We need the middle housing of a servo motor, 5,000 a year. It grips the wound stator, carries off about 290 W and joins the end pieces, which stand 146 mm apart. Measure from its front end; angles are seen from the rear.

- Stator: steel, 162.25 mm diameter, from 32 to 112, clocked by a 4 mm pin on top at 102; 75 N m, 100 °C.
- End spigots, 6 long with O-rings: 157.9 front, 161.9 rear.
- End screws on a 188 circle, every 90° from 32°: M8 entering 18 at the front, M6 entering 21 at the rear. A 5 mm dowel at 58° in each end.
- Machine bolts: M12 with 18 mm heads, on a 200 circle at 45°, reached from behind.
- On top: connector box centred at 114, four M4 on a 52.5 square; lead liner 34 × 19, R6, centred at 127.5; M4 earth screw at 111.5, 19 to the left; two M8 eyebolts, 15 mm threads, placed freely.

Keep within the 180 mm square flange.

Grip, heat flow and the bolt notches all want one section along the whole length, so I extrude it in 6063-T6, saw it, and bore it in one chucking. A casting's draft would eat into the notches.

The section is a 174 mm tube with four flat arms, 115 wide and 178 across. Between the arms the bolt heads have 4 mm of room, and the end screws sit inside the arms. The tube's wall is 6 mm.

The bore is 162, so the stator is a shrink fit with 0.25 mm. About 0.10 mm remains at 100 °C, which holds roughly 1,000 N m against 75. Cold, the hoop stress is 70,000 × 0.25 / 162 = 108 MPa. The front bore of 158 leaves a step at 32 that stops the stack.

The eyebolt holes stand 46 mm to each side, where the metal is 22 mm deep; at the middle it is 8. Both bores open with a 25 degree lead-in for the O-rings.

The part in build123d (millimetres):

```python
"""Frame. z = 0 on its front end; z runs to the rear, and y up.

Sizes named ..._AT, and the eyebolts' distances, count from the flange's mounting face, 16 in front of that end.
"""

from math import cos, radians, sin, tan
from build123d import *

PITCH = {2.5: 0.45, 3: 0.5, 4: 0.7, 6: 1, 8: 1.25}  # ISO metric coarse
TAP_DRILL = {2.5: 2.05, 3: 2.5, 4: 3.3, 6: 5, 8: 6.8}
CLEARANCE = {2.5: 2.7, 3: 3.4, 4: 4.5, 6: 6.6, 8: 9}
FLANGE_T = 16
TIE_CIRCLE, TIE_ANGLE = 188, 32  # the screws that hold flange and bracket to the frame
TIE_BORE_DEPTH = 9
DOWEL_D, DOWEL_L, DOWEL_OUT, DOWEL_ANGLE = 5, 14, 4, 58  # clocks flange and bracket
BODY, ARM, TUBE_D, ARM_R, NOTCH_R = 178, 115, 174, 3, 6
FRAME_AT, BRACKET_AT, BODY_END_AT = FLANGE_T, 162, 172
FRAME_L = BRACKET_AT - FRAME_AT
FRAME_BORE, FRAME_FRONT_BORE = 162, 158  # the step stops the stator
MOUTH_L, MOUTH_ANGLE = 1.5, 25  # lead-in for the O-rings
EYEBOLTS = [(46, 57, 39), (-46, 102, 127)]  # x, distance behind the face, turn of the ring
EYE_THREAD = 15
OPENING_W, OPENING_L, OPENING_R, OPENING_AT = 34, 19, 6, 143.5  # way for the phase leads
EARTH_X, EARTH_AT = -19, 127.5  # to the left, seen from the rear
STATOR_PIN_D = 4
STATOR_PIN_L = 10
STATOR_PIN_AT = 118
STACK_AT = 48
BRACKET_T = BODY_END_AT - BRACKET_AT
REAR_TIE_DEPTH = 6
BOX_AT = 130
BOX_EAR_T = 4.5
BOX_SCREWS = 52.5
GASKET_GAP = 0.85


def polar(radius, angle):
    return radius * cos(radians(angle)), radius * sin(radians(angle))


def circle_of(diameter, count, first):
    return [polar(diameter / 2, first + 360 * k / count) for k in range(count)]


def square_of(pitch):
    return [(x * pitch / 2, y * pitch / 2) for x, y in ((1, 1), (-1, 1), (-1, -1), (1, -1))]


def slope(length, angle):
    return length * tan(radians(angle))


def half_section(points):
    """The section of a round piece: (radius, z) or (radius, z, fillet) at each corner."""
    with BuildSketch(Plane.XZ) as section:
        with BuildLine():
            Polyline(*[p[:2] for p in points], close=True)
        make_face()
        for p in points:
            if len(p) > 2:
                fillet(section.vertices().sort_by_distance((p[0], p[1], 0))[0], p[2])
    return section.sketch


def on_top(x, y, z):
    """A plane that looks up from a piece on the motor's axis."""
    return Plane((x, y, z), x_dir=(-1, 0, 0), z_dir=(0, 1, 0))


def tap_depths(size, engaged):
    """Depth of the thread and of its core hole, for a screw that enters so far."""
    thread = round(engaged + 1.6 * PITCH[size], 1)
    return thread, round(thread + 1.7 * PITCH[size], 1)


def tapped(size, engaged):
    """A blind tapped hole below each current location."""
    thread, core = tap_depths(size, engaged)
    for diameter, depth in ((size, thread), (TAP_DRILL[size], core)):
        Cylinder(diameter / 2, depth, align=(Align.CENTER, Align.CENTER, Align.MAX), mode=Mode.SUBTRACT)


def sunk(diameter, depth):
    Cylinder(diameter / 2, depth, align=(Align.CENTER, Align.CENTER, Align.MAX), mode=Mode.SUBTRACT)


TIES = circle_of(TIE_CIRCLE, 4, TIE_ANGLE)
DOWEL = polar(TIE_CIRCLE / 2, DOWEL_ANGLE)
FRONT_TIE = (8, 25, 25 - FLANGE_T + TIE_BORE_DEPTH)
REAR_TIE = (6, 25, 25 - BRACKET_T + REAR_TIE_DEPTH)
REAR_TIE_RELIEF = 8
BOX_WASHER = (8, 4.3, 0.5)
BOX_SCREW = (4, 12, 12 - BOX_WASHER[2] - BOX_EAR_T - GASKET_GAP)
LUG_T = 0.8
EARTH_WASHER = (9, 4.3, 0.5)
EARTH_SCREW = (4, 6, 6 - LUG_T - EARTH_WASHER[2])
DOWEL_DEEP = DOWEL_L - DOWEL_OUT


def body_outline():
    """Four flat arms on a tube: the notches between them clear the mounting bolts."""
    with BuildSketch() as outline:
        Rectangle(BODY, ARM)
        Rectangle(ARM, BODY)
        Circle(TUBE_D / 2)
        fillet(outline.vertices().group_by(SortBy.DISTANCE)[0], NOTCH_R)
        fillet(outline.vertices().group_by(SortBy.DISTANCE)[-1], ARM_R)
    return outline.sketch


MOUTH = slope(MOUTH_L, MOUTH_ANGLE)
FRAME_REAR_MOUTH = [(FRAME_BORE / 2 + MOUTH, FRAME_L), (FRAME_BORE / 2, FRAME_L - MOUTH_L)]
FRAME_STEP = [(FRAME_BORE / 2, STACK_AT - FRAME_AT), (FRAME_FRONT_BORE / 2, STACK_AT - FRAME_AT)]
FRAME_FRONT_MOUTH = [(FRAME_FRONT_BORE / 2, MOUTH_L), (FRAME_FRONT_BORE / 2 + MOUTH, 0)]
BOX_HOLES = [(x, BOX_AT + z) for x, z in square_of(BOX_SCREWS)]

with BuildPart() as frame:
    extrude(body_outline(), amount=FRAME_L)
    revolve(half_section([(0, FRAME_L), *FRAME_REAR_MOUTH, *FRAME_STEP, *FRAME_FRONT_MOUTH, (0, 0)]), Axis.Z, mode=Mode.SUBTRACT)
    with Locations(*[Pos(x, y) * Rot(180, 0, 0) for x, y in TIES]):
        tapped(FRONT_TIE[0], FRONT_TIE[2])
    with Locations(*[(x, y, FRAME_L) for x, y in TIES]):
        tapped(REAR_TIE[0], REAR_TIE[2])
        sunk(CLEARANCE[6], REAR_TIE_RELIEF)
    with Locations(Pos(*DOWEL) * Rot(180, 0, 0), Pos(*DOWEL, FRAME_L)):
        sunk(DOWEL_D, DOWEL_DEEP)
        sunk(DOWEL_D - 0.2, DOWEL_DEEP + 1)
    with Locations(*[on_top(x, BODY / 2, at - FRAME_AT) for x, at, _ in EYEBOLTS]):
        tapped(8, EYE_THREAD)
    with Locations(*[on_top(x, BODY / 2, at - FRAME_AT) for x, at in BOX_HOLES]):
        tapped(BOX_SCREW[0], BOX_SCREW[2])
    with Locations(on_top(EARTH_X, BODY / 2, EARTH_AT - FRAME_AT)):
        tapped(EARTH_SCREW[0], EARTH_SCREW[2])
    with Locations(on_top(0, BODY / 2, STATOR_PIN_AT - FRAME_AT)):
        sunk(STATOR_PIN_D, STATOR_PIN_L)
    with BuildSketch(on_top(0, BODY / 2, OPENING_AT - FRAME_AT)):
        RectangleRounded(OPENING_W, OPENING_L, OPENING_R)
    extrude(amount=-(BODY - FRAME_BORE), mode=Mode.SUBTRACT)

result = frame.part
```
